- Covers a motor's terminal box and leads two cables out at the front.
- Datum: middle of the joint with the box; x across, y forward, z up.
- Box: rim 56 × 83 mm, opening 49 × 76 mm with its corners cut by 7.7 mm, M4 threads at x ±24, y ±37.5.
- Cables: 12.2 mm thick at x 7.5 and 8.8 mm at x -10, both at z 15. Their plugs, up to 30.5 × 12 mm on the thick cable and 22 × 6 mm on the thin one, must pass.
- A soft seal, 37 mm wide and 4 mm thick, closes round the cables. Plates of 55 × 26.5 mm cover it, with M4 screws at x ±22.5.
- A flat steel saddle at y 24.5, its top at z 11, presses the cables' screens upward with two M3 screws at x ±18.7. Each cable may be pulled with 100 N.
- Room: 28.5 mm above the joint.
- IP65, earthed through the joint. 6,000 a year.

The screens need bare metal to press on and the outlet needs an undercut shape, so I die-cast the lid in A380 with a slide for the mouth.

The plugs set the throat. With 3° of draft it narrows to 31.6 × 18.6 mm at its inner end, and the thick cable's plug passes first, while it is empty. The thin cable's plug then doesn't pass flat beside the thick cable: 31.6 − 12.2 = 19.4 mm stay free there, and it is 22 mm wide. So cable and plug pass one above the other, which takes 12.2 + 6 = 18.2 mm. A throat 17 mm high at the mouth would have 15.6 mm at its inner end and miss that by 2.6 mm, so it is 20 mm high at the mouth, which still leaves the seal a shoulder of 1 mm above and below. Ahead of it lies the seal's seat, 37 × 22.5 mm and 6 mm deep, tapered so that the seal tightens as it goes in.

Behind the mouth the dome draws in to a neck 39 mm wide, which leaves the two front screws open to a driver. The lid is 28.3 mm high with 2.5 mm walls.

Under the roof a rib makes a cradle between the saddle's two bosses. With the saddle shut it leaves 10.2 mm for the thick cable and 7.4 mm for the thin one, so both are squeezed.

A rebate 1.2 mm deep holds a gasket, while the rim outside it seats on the box and carries the earth.

The part in CadQuery (millimetres):

```python
"""Box lid."""

import math
import cadquery as cq

STOCK = 0.6  # left on cast faces that are machined
BLEND = 0.8  # inside corners of the castings
PITCH = {3: 0.5, 4: 0.7, 5: 0.8, 8: 1.25}
CLEARANCE = {3: 3.4, 4: 4.5, 5: 5.5}
MOUTH = 0.2  # countersink on a tapped hole
DRILL_POINT = 118
BOX_W = 56
BOX_L = 83
LID_W, LID_L, LID_CORNER = 57, 84, 4.5
BOX_WALL, BOX_FILL = 3.5, 7.7
LID_SCREW_X = 24
LID_SCREW_Y = 37.5
REBATE_DEPTH = 1.2
REBATE_W = 2
RIM_H, LID_H, LID_WALL, LID_EDGE = 10, 28.3, 2.5, 3.5
DOME_X, DOME_BACK, DOME_CHAMFER = 25.5, 39, 11
NECK_X, NECK_FROM, NECK_FLARE = 19.5, 29, 3
OUTLET_W, OUTLET_H, OUTLET_CORNER = 55, 26.5, 5
OUTLET_Z = LID_H - OUTLET_H / 2
MOUTH_FROM, MOUTH_TO = 45, 50.5
OUTLET_SCREW_X = 22.5
POWER_X = -7.5  # as seen when looking into the mouth
POWER_D = 14
THROAT_W, THROAT_H = 33, 20  # the thin cable's plug passes above or below the thick cable
CABLE_SEAL_W = 37
CABLE_SEAL_H = 22.5
CABLE_SEAL_CORNER = 5
CABLE_SEAL_SEAT = 6
SADDLE_SCREW_X, SADDLE_Y, SADDLE_Z, SADDLE_BOSS_R, SADDLE_THREAD = 18.7, 24.5, 11, 3, 9
CRADLE_T, POWER_GRIP, FEEDBACK_GRIP = 3, 10.2, 7.4  # what the shut saddle leaves for each cable


def rise(run, degrees):
    return run * math.tan(math.radians(degrees))


def corners(x, y):
    return [(x, y), (-x, y), (-x, -y), (x, -y)]


def rounded_rect(width, height, radius):
    return cq.Sketch().rect(width, height).vertices().fillet(radius)


def drill_depth(size, thread):
    return thread + 3 * PITCH[size]


def tapped_hole(size, thread):
    """A blind tapped hole from z = 0 up, with its countersink and the drill's point."""
    core, depth = round(size - PITCH[size], 1), drill_depth(size, thread)
    point = rise(core / 2, 90 - DRILL_POINT / 2)
    outline = [(0, 0), (size + 2 * MOUTH, 0), (size, MOUTH), (size, thread), (core, thread), (core, depth), (0, depth + point)]
    return (
        cq.Workplane("XZ")
        .polyline([(d / 2, z) for d, z in outline])
        .close()
        .revolve(360, (0, 0, 0), (0, 1, 0))
    )


LID_SCREWS = corners(LID_SCREW_X, LID_SCREW_Y)

# the mouth's plane looks into the lid
MOUTH_FACE = cq.Plane(origin=(0, MOUTH_TO, OUTLET_Z), xDir=(1, 0, 0), normal=(0, -1, 0))
MOUTH_BACK = cq.Plane(origin=(0, MOUTH_FROM, 0), xDir=(1, 0, 0), normal=(0, 1, -rise(1, 1)))
OUTLET_SCREWS = [(side * OUTLET_SCREW_X, 0) for side in (1, -1)]
SADDLE_SCREWS = [(side * SADDLE_SCREW_X, SADDLE_Y) for side in (1, -1)]


def dome_outline(inset, front):
    """The lid's dome: chamfered at the back, drawn in to a neck beside the front screws, and flared outside to the mouth."""
    x, back, neck, bevel = DOME_X - inset, inset - DOME_BACK, NECK_X - inset, rise(inset, 22.5)
    shoulder = NECK_FROM - bevel
    side = [(DOME_X - DOME_CHAMFER - bevel, back), (x, DOME_CHAMFER - DOME_BACK + bevel), (x, shoulder), (neck, shoulder + x - neck)]
    side += [(neck, front)] if inset else [(neck, MOUTH_FROM - 1), (neck + NECK_FLARE, MOUTH_FROM - 1 + NECK_FLARE), (neck + NECK_FLARE, front)]
    points = side + [(-u, v) for u, v in reversed(side)]
    return cq.Sketch().polygon(points + points[:1]).vertices("not >Y").fillet(4.5 - inset)


def cable_cradle():
    """A rib under the lid's roof with a groove for the thicker cable, between the saddle's two bosses."""
    rib = (
        cq.Workplane("XY", origin=(0, SADDLE_Y, SADDLE_Z + FEEDBACK_GRIP))
        .rect(2 * SADDLE_SCREW_X, CRADLE_T)
        .extrude(LID_H - SADDLE_Z - FEEDBACK_GRIP, taper=-2)
    )
    groove = (
        cq.Workplane(MOUTH_FACE)
        .center(-POWER_X, SADDLE_Z + POWER_GRIP - POWER_D / 2 - OUTLET_Z)
        .circle(POWER_D / 2)
        .extrude(MOUTH_TO)
    )
    bosses = (
        cq.Workplane("XY", origin=(0, 0, SADDLE_Z))
        .pushPoints([(x + math.copysign(SADDLE_BOSS_R, x), y) for x, y in SADDLE_SCREWS])
        .slot2D(4 * SADDLE_BOSS_R, 2 * SADDLE_BOSS_R)
        .extrude(LID_H - SADDLE_Z, taper=-1.5)
    )
    return rib.cut(groove).union(bosses)


def lid_room():
    """The hollow under the lid."""
    return (
        cq.Workplane("XY", origin=(0, 0, -STOCK))
        .placeSketch(dome_outline(LID_WALL, BOX_L / 2 - BOX_WALL))
        .extrude(LID_H - LID_WALL + STOCK, taper=1.8)
        .faces(">Z")
        .edges()
        .fillet(1.5)
        .cut(cable_cradle())
    )


def lid_throat():
    """The cables' way through the neck, and the seat of their seal."""
    throat = (
        cq.Workplane(MOUTH_FACE)
        .placeSketch(rounded_rect(THROAT_W, THROAT_H, 4))
        .extrude(MOUTH_TO - (BOX_L / 2 - BOX_WALL - 2), taper=3)
    )
    seat = (
        cq.Workplane(MOUTH_FACE)
        .placeSketch(rounded_rect(CABLE_SEAL_W, CABLE_SEAL_H, CABLE_SEAL_CORNER))
        .extrude(CABLE_SEAL_SEAT, taper=5)
    )
    return throat.union(seat)


def lid_casting():
    before_mouth = cq.Workplane(MOUTH_BACK).rect(200, 200).extrude(100)
    mouth = (
        cq.Workplane(MOUTH_FACE)
        .placeSketch(rounded_rect(OUTLET_W - 0.3, OUTLET_H - 0.3, OUTLET_CORNER))
        .extrude(MOUTH_TO - MOUTH_FROM, taper=-1.5)
        .intersect(before_mouth)
    )
    dome = (
        cq.Workplane("XY", origin=(0, 0, -STOCK))
        .placeSketch(dome_outline(0, MOUTH_TO + 2))
        .extrude(LID_H + STOCK, taper=1.5)
        .faces(">Z")
        .edges("not >Y")
        .fillet(LID_EDGE)
        .cut(before_mouth)
    )
    rim = (
        cq.Workplane("XY", origin=(0, 0, -STOCK))
        .placeSketch(rounded_rect(LID_W, LID_L, LID_CORNER))
        .extrude(RIM_H + STOCK, taper=1.5)
    )
    # the foot of the dome on the rim
    foot = cq.selectors.BoxSelector((-DOME_X, -DOME_BACK, RIM_H - 0.01), (DOME_X, LID_L / 2 - 1, RIM_H + 0.01))
    casting = dome.union(mouth).union(rim).edges(foot).fillet(BLEND)
    # the rim runs on to the mouth
    rim_front = (
        cq.Workplane("XY", origin=(0, MOUTH_FROM, -STOCK))
        .rect(OUTLET_W - 1, 2 * (MOUTH_FROM - LID_SCREW_Y))
        .extrude(RIM_H + STOCK, taper=1.5)
        .cut(before_mouth)
    )
    screw_holes = (
        cq.Workplane("XY", origin=(0, 0, -STOCK))
        .pushPoints(LID_SCREWS)
        .circle(CLEARANCE[4] / 2)
        .extrude(RIM_H + STOCK, taper=-1.5)
    )
    return casting.union(rim_front).cut(lid_room()).cut(lid_throat()).cut(screw_holes)


def gasket_rebate():
    """The inside of the terminal box, widened for the gasket; its corners are filled for the lid screws."""
    return (
        cq.Workplane("XY")
        .rect(BOX_W - 2 * BOX_WALL + 2 * REBATE_W, BOX_L - 2 * BOX_WALL + 2 * REBATE_W)
        .extrude(REBATE_DEPTH)
        .edges("|Z")
        .chamfer(BOX_FILL + REBATE_W * (2 - math.sqrt(2)))
        .edges("|Z")
        .fillet(3 + REBATE_W)
    )


machined_off = cq.Workplane("XY").rect(2 * LID_W, 2 * LID_L).extrude(-2 * STOCK)
outlet_holes = (
    cq.Workplane(MOUTH_FACE)
    .pushPoints(OUTLET_SCREWS)
    .circle(4 / 2)
    .extrude(MOUTH_TO - MOUTH_FROM + 0.5)  # tapped M4
)

lid = lid_casting().cut(machined_off).cut(gasket_rebate()).cut(outlet_holes)
for x, y in SADDLE_SCREWS:
    lid = lid.cut(tapped_hole(3, SADDLE_THREAD).translate((x, y, SADDLE_Z)))

result = lid
```
